The rear end of a hospital robot needs a cover, 150 a year, that survives daily disinfectant. Datum: floor under the drive axle, x forward, z up, in mm.

It continues a body 400 wide, from z = 34 to 254, that ends at x = −430. Frame walls at y = ±196 have M3 threads at x = −460, z = 90 and 198. A safety scanner, 70 across, stands at x = −465 and looks out at z = 127 to 157; it should see as far sideways as possible.

The cover carries these, at angles about the line x = −430, z = 144:

- two 22 mm switch heads with 29 mm collars, y = ±110, 42° up
- two charging contacts, 28 mm across with 12 mm shanks and a 3 mm locating pin 10 mm off centre, y = ±85, 38° down
- a soft edge with a foot hollowed to 110 mm radius, 17° down; its 3 mm lead enters at y = −140.

The soft edge's foot sets the shape: a half-round end of 110 mm radius, which also closes the body's full height. It is vacuum-formed from 5 mm white ABS, which the draw stretches to 2.1 times its area (88,000 to 185,000 mm² with a 10 mm trim edge), to a wall of about 2.4 mm on average, since 150 a year would not repay a steel mould this large. The cheeks have 1.1° of draft and 12 mm corners so that it leaves the tool.

The scanner's slot is 366 × 30 mm, almost from corner to corner. From 75 mm behind it the scanner sees atan(183/75) = 68° to each side.

Switches and contacts cannot seal on a round face. Over a 29 mm collar the curve drops 1.0 mm, so each stands on a flat sunk 1.1 mm. Each contact has a 12.2 mm shank hole and a 3.4 mm pin hole that stops it from turning. The four side holes are 4.5 mm for M3 screws, to take up forming tolerance.

CAD program (CadQuery, mm):

```python
"""Tail."""

import math
import cadquery as cq

END_X, END_R, BODY_Z = 430, 110, 144  # the white body's round ends: centres and radius
BODY_HALF = 200
TOP_Z = BODY_Z + END_R
NOSE_X = END_X + END_R
NOSE_CORNER = 12
NOSE_T, DRAFT = 2.4, math.tan(math.radians(1.1))  # the cover's wall, and its draft: it leaves the tool along x
PANEL_Z = 142
TAIL_SLOT, TAIL_SWITCH, TAIL_CONTACT = (366, 30), (110, 42), (85, -38)  # rear lidar's slot; (y, angle up) of buttons and contacts
TAIL_SEAT = 1.1  # these stand on flats, sunk so far into the tail
TAIL_EDGE_ANGLE = -17
EDGE_LEAD = (140, 6)
CONTACT_SHANK = 12
CONTACT_PIN = (10, 0)


def both(v):
    return (v, -v)


CLEAR = {3: 3.4, 4: 4.5, 5: 5.5, 6: 6.6, 8: 9}
TAIL_HOLES = [(-460, 90), (-460, 198)]
OPERATOR_HOLE = 22.5  # for 22 mm switch heads


def on_end(y, angle, seat=0):
    """The place on the round tail, angle degrees above the middle and sunk by seat; its z points outward and its y across."""
    out = cq.Vector(-math.cos(math.radians(angle)), 0, math.sin(math.radians(angle)))
    origin = cq.Vector(-END_X, y, BODY_Z) + out * (END_R - seat)
    return cq.Plane(origin, cq.Vector(0, 1, 0).cross(out), out)


TAIL_SWITCHES = [on_end(y, TAIL_SWITCH[1], TAIL_SEAT) for y in both(-TAIL_SWITCH[0])]
TAIL_CONTACTS = [on_end(y, TAIL_CONTACT[1], TAIL_SEAT) for y in both(TAIL_CONTACT[0])]
TAIL_EDGE_LEAD = on_end(-EDGE_LEAD[0], TAIL_EDGE_ANGLE)


def end_body(side_view, wall):
    """The tail from END_X outward: its side view between two drafted cheeks, with round edges. With wall, the room inside it."""
    half = [(-x, BODY_HALF - (x - END_X) * DRAFT - wall) for x in (END_X - 60, NOSE_X + 5)]
    cheeks = cq.Workplane("XY").polyline(half + [(x, -y) for x, y in half[::-1]]).close().extrude(TOP_Z + 10)
    inboard = cq.Workplane("XY").box(END_X, 600, 300, centered=(False, True, False)).translate((-END_X, 0, 0))
    return (
        side_view.extrude(250, both=True)
        .intersect(cheeks)
        .edges()
        .filter(lambda e: abs(e.Center().y) > 100 and e.Center().x < 15 - END_X)
        .fillet(NOSE_CORNER - wall)
        .cut(inboard)
    )


def tail_body(wall=0):
    r, lean = END_R - wall, math.atan(DRAFT)
    x, half = -END_X - r * math.sin(lean), r * math.cos(lean)  # where the round end runs out into the draft
    side_view = (
        cq.Workplane("XZ")
        .moveTo(x, BODY_Z + half)
        .threePointArc((-END_X - r, BODY_Z), (x, BODY_Z - half))
        .lineTo(x + 20, BODY_Z - half - 20 * DRAFT)
        .lineTo(x + 20, BODY_Z + half + 20 * DRAFT)
        .close()
    )
    body = end_body(side_view, wall)
    for place in TAIL_SWITCHES + TAIL_CONTACTS:
        flat = cq.Solid.makeCone(18, 58, 10, place.toWorldCoords((0, 0, -wall)), place.zDir)
        body = body.cut(cq.Workplane(obj=flat))
    return body


def tail_slot():
    return (
        cq.Workplane("YZ", origin=(-NOSE_X - 5, 0, PANEL_Z))
        .rect(*TAIL_SLOT)
        .extrude(15)
        .edges("|X")
        .fillet(10)
    )


def make_tail():
    """The white tail cover, thermoformed, with the rear lidar's slot and holes for two switches and the charging contacts"""
    tail = tail_body().cut(tail_body(NOSE_T)).cut(tail_slot())
    for places, point, d in (
        (TAIL_SWITCHES, (0, 0), OPERATOR_HOLE),
        (TAIL_CONTACTS, (0, 0), CONTACT_SHANK + 0.2),
        (TAIL_CONTACTS, CONTACT_PIN, CLEAR[3]),
        ([TAIL_EDGE_LEAD], (0, 0), EDGE_LEAD[1]),
    ):
        for place in places:
            tail = tail.cut(cq.Workplane(place).moveTo(*point).circle(d / 2).extrude(8, both=True))
    return tail.cut(cq.Workplane("XZ").pushPoints(TAIL_HOLES).circle(CLEAR[4] / 2).extrude(210, both=True))


result = make_tail()
```
